Above the folding sash of a fume enclosure, a fixed clear piece closes the front and carries the sash's two hinges, which together see 30 N of weight and up to 30 N from the user's hand. Positions are in mm from the middle (y) and down a front plane that leans 10 degrees, from the ceiling line (s): a steel frame offers M4 threads at s 22, y 0, ±140 and ±280, and an 8 mm sensor duct at (-70, 22) that must draw room air; the hinges' M4 screws sit at (±265, 56) with their axis at s 76, the sash begins at s 77, the side walls' outer faces are at y ±311, and a control pod overhangs 2 mm above ceiling level. It meets solvent vapour, mild detergent and 15 to 35 °C, and 400 are needed a year.

This piece is a hinge carrier that people look through. It is routed from 9.5 mm cast acrylic, 622 x 73 mm, so it reaches the outer faces of both side walls.

With the hand at one side, one hinge takes most of the load. If it takes all 60 N, 54 mm below the screw row, and only a 60 mm band beside it resists, less one 5 mm hole, the stress is 60 x 54 / (55 x 9.5² / 6) = 4 MPa, which is low for acrylic.

The screw holes are 5 mm for M4. From the middle to the outermost screw the strip grows 280 x 0.00007 x 20 K = 0.4 mm, within the 0.5 mm of play. The sensor's hole is 10 mm over an 8 mm duct, so that same play can't cover the duct's edge.

The top edge starts 2 mm down the slope. Its outer corner tips upward with the lean, and still stays 2.3 mm under the pod. The lower edge ends at s 75, which leaves 2 mm to the sash.

The part in build123d (millimetres):

```python
"""Front strip. The brief's y runs along x here, and its s along -y from the ceiling line; z points out of the enclosure, from the strip's inner face."""

from build123d import *

HALF = 305  # to the inside of a side panel
PANEL = 6
PORT_D = 10
LEAF, LEAF_GAP, LEAF_HOLE = 9.5, 2, 5
TOP_AXIS = 76
STRIP_SCREW_Y, STRIP_SCREW_S = (-280, -140, 0, 140, 280), 22
TOP_HINGE_Y = (-265, 265)
HINGE_SCREW = 20
SENSOR_Y = -70


def leaf(width, top, bottom, holes):
    """An acrylic leaf between two distances down the slope."""
    with BuildPart() as part:
        with BuildSketch():
            with Locations((0, -(top + bottom) / 2)):
                RectangleRounded(width, bottom - top, 3)
            with Locations(*[(y, -s) for y, s in holes]):
                Circle(LEAF_HOLE / 2, mode=Mode.SUBTRACT)
        extrude(amount=LEAF)
    return part.part


holes = [(y, STRIP_SCREW_S) for y in STRIP_SCREW_Y] + [(y, TOP_AXIS - HINGE_SCREW) for y in TOP_HINGE_Y]
with BuildPart() as strip:
    add(leaf(2 * (HALF + PANEL), LEAF_GAP, TOP_AXIS - LEAF_GAP / 2, holes))
    with Locations((SENSOR_Y, -STRIP_SCREW_S)):
        Hole(PORT_D / 2)

result = strip.part
```
